Closes the foot of a drone's spray head, carries the motor of its spinning disc, and lets the liquid down onto that disc.

All positions are from the motor's axis:
- Head: 66 mm across, six M3 threads on a 59 mm circle, the first at 30°; a flat gasket lies between.
- Liquid arrives in a ring-shaped channel in the head, 46 mm in mean diameter and 5.6 mm wide: 5 L/min of water-like spray.
- Motor: 13 mm pilot, two M3 threads 25 mm apart, 230 g. It should shed heat into the liquid.
- The disc below turns at 15,000 rpm. Its well has a radius of 26 mm, and its rim stands 8.2 mm below the motor's face. The liquid must land inside the well, spread evenly.
- Pesticide and fertiliser. 1,000 a year.

Every feature is a hole through a flat plate, so it is laser cut from sheet and needs no further machining. Aluminium 6061-T6 carries the motor's heat to the four holes, where the liquid touches it; anodising protects it from the spray. How cool the motor stays is to be tested.

The plate is 3.04 mm thick. It stays flat on the gasket between screws 29.5 mm apart, and leaves 5.2 mm above the disc's rim for the screw heads.

Four 4.2 mm holes on the channel's 46 mm circle let the liquid fall at quarter turns. Together they have 55 mm², so 5 L/min leaves at 1.5 m/s. Whether any splashes out is to be tested, because at 15,000 rpm the well's floor runs at 36 m/s beneath the holes. Their outer edges reach a radius of 25.1 mm, inside the well's 26. The 13.3 mm centre hole fits the motor's pilot and so centres the shaft to within 0.15 mm; the screw holes are 3.4 mm.

The model, in build123d:

```python
"""Nozzle plate."""

import math
from build123d import *

NOZZLE_Z = (-166, -281)
NOZZLE_D = 66
NOZZLE_PCD = 59
NOZZLE_PLATE_T = 3.04
FEED_R = 23
JET_D = 4.2
DISC_MOTOR_PILOT = 13
DISC_MOTOR_PITCH = 25
Z = Vector(0, 0, 1)
CUT = Mode.SUBTRACT
CLEAR = {3: 3.4, 4: 4.5, 5: 5.5, 6: 6.6}
PITCH = {3: 0.5, 4: 0.7, 5: 0.8, 6: 1, 8: 1.25, 10: 1.5}


def circle_of(pcd, count, start=45):
    return [(pcd / 2 * math.cos(a), pcd / 2 * math.sin(a)) for a in (math.radians(start + 360 * k / count) for k in range(count))]


def hole(at, along, d, depth, **more):
    """A drilled hole, depth to its full diameter. More: flat (no point), countersink, ream, tap and tap_depth."""
    return dict(at=tuple(at), along=tuple(along), d=d, depth=depth, **more)


def tapped(at, along, m, length, depth=None):
    return hole(at, along, round(m - PITCH[m] + 0.01, 1), depth or length + 3 * PITCH[m], tap=m, tap_depth=length)


PLATE_HOLES = [tapped((x, y, NOZZLE_Z[1]), Z, 3, 10) for x, y in circle_of(NOZZLE_PCD, 6, 30)]
FLOOR_HOLES = [*((x, y, JET_D) for x, y in circle_of(2 * FEED_R, 4)), *((*h["at"][:2], CLEAR[3]) for h in PLATE_HOLES)]


def nozzle_floor(thickness, *middle):
    with BuildPart() as sheet:
        with BuildSketch():
            Circle(NOZZLE_D / 2)
            for x, y, d in (*FLOOR_HOLES, *middle):
                with Locations((x, y)):
                    Circle(d / 2, mode=CUT)
        extrude(amount=thickness)
    return sheet.part


result = nozzle_floor(NOZZLE_PLATE_T, (0, 0, DISC_MOTOR_PILOT + 0.3), *((x, y, CLEAR[3]) for x, y in circle_of(DISC_MOTOR_PITCH, 2, 90)))
```
